A stepper motor sticks out of the rear wall of a benchtop router and needs a cover against chips and knocks.

- Motor: 86 mm square, 80 long, axis horizontal and square to the wall. It gets warm and has no fan.
- A 16 mm plug enters the motor's underside, 68 behind the wall. It hangs about 30 below the motor, and its cable runs forward to a hole in the wall, 65 below the axis.
- The wall has four M5 threads, 63 to each side of the axis and 25 above and below it. Their places scatter by about half a millimetre.
- Long boards slide over the table, 60 above the axis, and must not catch.
- The cover comes off for service with one tool.
- 60 a year.

The cover carries no load, so 1.5 mm steel sheet is stiff enough once it is folded. Laser and brake suit 60 a year, as neither needs tooling.

It is a channel, 97 wide, 95 high and 103 deep. That leaves 4 mm beside the motor and 21.5 behind it. Its rims lie 49 above the axis, and a roof over them makes the whole cover 101.5 high.

The bottom stays open for the plug and its cable, and lets cool air in. At the top, 24 mm rims fold in from three walls. They cover the motor's edges and leave an opening of about 49 x 79, where warm air leaves; left bare, it would also let in the dust and chips that fall off the table. So a roof of 1.5 mm sheet, 97 x 89, lies over the opening and reaches to the wall. It stands on the side rims on four steel spacers, 10 x 10 and 5 high. The rear two are welded at their rear ends and the front two at their front ends, where the torch reaches. At that width the roof also covers the 3 mm gaps between the ends of these rims and the wall. The table's edge is rounded to a radius of 10 from 50 above the axis, which leaves a slit of 0.8 mm at the roof's underside; dust and the finest chips can still pass there. The roof's top is 55.5 above the axis, 4.5 below the boards, and warm air leaves under its edges. That way out is 207 mm long, less 20 for the two spacers beside the opening, and 5 high. This is about a quarter of the opening, so run the first motor under its cover at full current until its temperature settles: its case should stay below 80 °C.

The sides end in outward ears with 6.6 mm holes. These give an M5 screw 0.8 mm of play each way, for the scatter of threads and folds.

The part in build123d (millimetres):

```python
"""Motor cover. The origin is on the motor's axis, on the outside of the cover's back; y points up, and z toward the wall, which is at z = 103."""

import math
from build123d import *

RIGHT = (1, 0, 0)
BACK = (0, 1, 0)
UP = (0, 0, 1)
DOWN = (0, 0, -1)
BOTH = (-1, 1)
LOW = (Align.CENTER, Align.CENTER, Align.MIN)
COVER_HOLE = 6.6
COVER_T = 1.5
BOX_W, BOX_H, BOX_RIM, BOX_EAR, BOX_DEPTHS = 97, 98, 24, 25, (53, 103)
BOX_SCREWS = [(a * 63, b * 25) for a in BOTH for b in BOTH]
ROOF_GAP, ROOF_FROM, SPACER, SPACER_X = 5, 14, 10, 40  # height under the roof, its rear edge, and its square spacers


def at(x, y, z, up=UP, along=None):
    """A place whose z points along up, and whose x along along."""
    return Plane((x, y, z), x_dir=along or (RIGHT if up[0] == 0 else BACK), z_dir=up).location


def drill(d, depth, way, spots):
    """Holes that start at the spots and run along way. One of a screw's own diameter is tapped."""
    with Locations(*[at(*spot, way) for spot in spots]):
        Cylinder(d / 2, depth, align=LOW, mode=Mode.SUBTRACT)


def outline(points, radii=None):
    """A face through the points; radii rounds the corners that it names by their numbers."""
    with BuildSketch(mode=Mode.PRIVATE) as shape:
        Polygon(*points, align=None)
        for k, radius in (radii or {}).items():
            fillet(shape.vertices().sort_by_distance((*points[k], 0))[0], radius)
    return shape.sketch


def plate(face, t, points, radii=None, mode=Mode.ADD):
    """A flat of thickness t that stands on the plane face."""
    extrude(face * outline(points, radii), amount=t, dir=face.z_dir, mode=mode)


def box(x0, x1, y0, y1):
    return [(x0, y0), (x1, y0), (x1, y1), (x0, y1)]


def corners(radius, which=(0, 1, 2, 3)):
    return dict.fromkeys(which, radius)


def bend_radius(t):
    return t if t < 6 else 8


def knee(t, angle=90):
    """From a bend's outer corner to where the flat ends."""
    return (bend_radius(t) + t) * math.tan(math.radians(angle / 2))


def fold(face, t, middle, toward, width, angle=90):
    """Adds a bend to the edge of a flat, which looks toward that bearing; up is positive. Gives the plane of the next flat, its y away from the bend."""
    out = face.x_dir * math.cos(math.radians(toward)) + face.y_dir * math.sin(math.radians(toward))
    edge = Plane(face.from_local_coords((*middle, 0)), x_dir=out.cross(face.z_dir), z_dir=face.z_dir)
    height = t + bend_radius(t) if angle > 0 else -bend_radius(t)
    hinge = Axis(edge.from_local_coords((0, 0, height)), edge.x_dir * math.copysign(1, angle))
    section = Wire.make_polygon([edge.from_local_coords((x, 0, z)) for x, z in box(-width / 2, width / 2, 0, t)])
    revolve(Face(section), hinge, abs(angle))
    return Plane(edge.location * Pos(0, 0, height) * Rot(angle, 0, 0) * Pos(0, 0, -height))


def flange(face, t, middle, toward, width, length, angle=90, corner=0, mitres=(0, 0)):
    """A bend and the flat beyond it, with round or mitred corners."""
    wall = fold(face, t, middle, toward, width, angle)
    points = [(-width / 2, 0), (width / 2, 0), (width / 2 - mitres[1] * length, length), (mitres[0] * length - width / 2, length)]
    plate(wall, t, points, corners(corner, (2, 3)) if corner else None)
    return wall


def folded_cover(width, height, side, rim, ends):
    """A channel whose three walls carry mitred rims at the ends named. Gives its two side walls."""
    t, k = COVER_T, knee(COVER_T)
    half_w, half_h, walls = width / 2 - k, height / 2 - k, []
    plate(Plane.XY, t, box(-half_w, half_w, -half_h, half_h))
    for e in ends:
        flange(Plane.XY, t, (0, e * half_h), 90 * e, 2 * half_w - 0.6, rim - k, mitres=(1, 1))
    for s in BOTH:
        walls.append(flange(Plane.XY, t, (s * half_w, 0), 90 - 90 * s, 2 * half_h, side))
        for e in ends:
            flange(walls[-1], t, (-s * e * half_h, side / 2 + 0.15), 90 + 90 * s * e, side - 0.3, rim - k, mitres=(s * e > 0, s * e < 0))
    return walls


depth = BOX_DEPTHS[1]

side = depth - 2 * knee(COVER_T)
with BuildPart() as cover:
    for wall in folded_cover(BOX_W, BOX_H, side, BOX_RIM, (1,)):
        flange(wall, COVER_T, (0, side), 90, BOX_H - 10, BOX_EAR, -90, corner=8)
    drill(COVER_HOLE, COVER_T, DOWN, [(x, y, depth) for x, y in BOX_SCREWS])
    # The roof keeps chips out of the opening; its spacers are welded to the side rims
    under_roof, rim_end = BOX_H / 2 + ROOF_GAP, depth - knee(COVER_T)
    for s in BOTH:
        for z in (ROOF_FROM, rim_end - SPACER):
            plate(Plane.XZ.offset(-under_roof), ROOF_GAP, box(s * SPACER_X - SPACER / 2, s * SPACER_X + SPACER / 2, z, z + SPACER))
    plate(Plane.XZ.offset(-under_roof - COVER_T), COVER_T, box(-BOX_W / 2, BOX_W / 2, ROOF_FROM, depth), corners(3, (0, 1)))

result = cover.part
```
